This part carries the robot's torso on top of its spine. Measure everything from the spine's axis.

- Below: the spine's steel head, 104 mm square, with M6 threads at ±42, ±42 mm and a 40 mm hole for the cable loom.
- Above: four upright rods, 12 mm in diameter with M6 threads in their ends, at ±72 mm sideways and ±36 mm fore and aft.
- Also above: a plastic waist band with M4 clearance holes at ±102 mm sideways and ±62 mm fore and aft. It must be removable from above.
- The part has to stay within an oval 250 mm wide and 165 mm deep.

The worst case is a visitor's push of 95 N, fore and aft, 360 mm above it. Expect to order 100 a year.

Everything that meets this part is flat, so a flat laser-cut plate does it. I choose 4 mm of 5052 aluminium: it is light, high up in a robot that can tip, and it needs no coating.

The push decides the thickness. It gives 95 x 360 = 34,200 N mm, or 475 N on each row of rods 72 mm apart, and 237 N a rod. Each rod stands 30 mm outside the spine's screws, so 7,100 N mm bend half the plate's width less a screw hole: 61.4 x 4² / 6 = 164 mm³. That is 43 MPa, against a yield of about 160.

The outline is 216 x 136 mm with 55 mm corners. It leaves 6 mm from the band's screws to the edge and stays inside the oval. Eight 6.6 mm holes serve spine and rods. The four band holes are tapped M4, so the band comes off without reaching under the plate. A 40 mm hole lets the loom through.

The model, in CadQuery:

```python
"""Waist plate."""

import cadquery as cq

CLEAR = {2: 2.4, 2.5: 2.9, 3: 3.4, 4: 4.5, 5: 5.5, 6: 6.6, 10: 11}
PLATE = 4
FLANGE_BOLTS = 84
LOOM_D = 40
WAIST_PLATE = (216, 136, 55)
BAND_SCREWS = [(102, 0), (-102, 0), (0, 62), (0, -62)]
TORSO_RODS = [(x, y) for x in (-72, 72) for y in (-36, 36)]


def grid(across, along):
    return [(x, y) for x in (-across / 2, across / 2) for y in (-along / 2, along / 2)]


length, width, corner = WAIST_PLATE

plate = (
    cq.Workplane("XY")
    .box(length, width, PLATE, centered=(True, True, False))
    .edges("|Z")
    .fillet(corner)
    .faces(">Z")
    .workplane(origin=(0, 0, PLATE))
    .hole(LOOM_D)
    .faces(">Z")
    .workplane(origin=(0, 0, PLATE))
    .pushPoints(grid(FLANGE_BOLTS, FLANGE_BOLTS) + TORSO_RODS)
    .hole(CLEAR[6])
    .faces(">Z")
    .workplane(origin=(0, 0, PLATE))
    .pushPoints(BAND_SCREWS)
    .hole(4)
)

result = plate
```
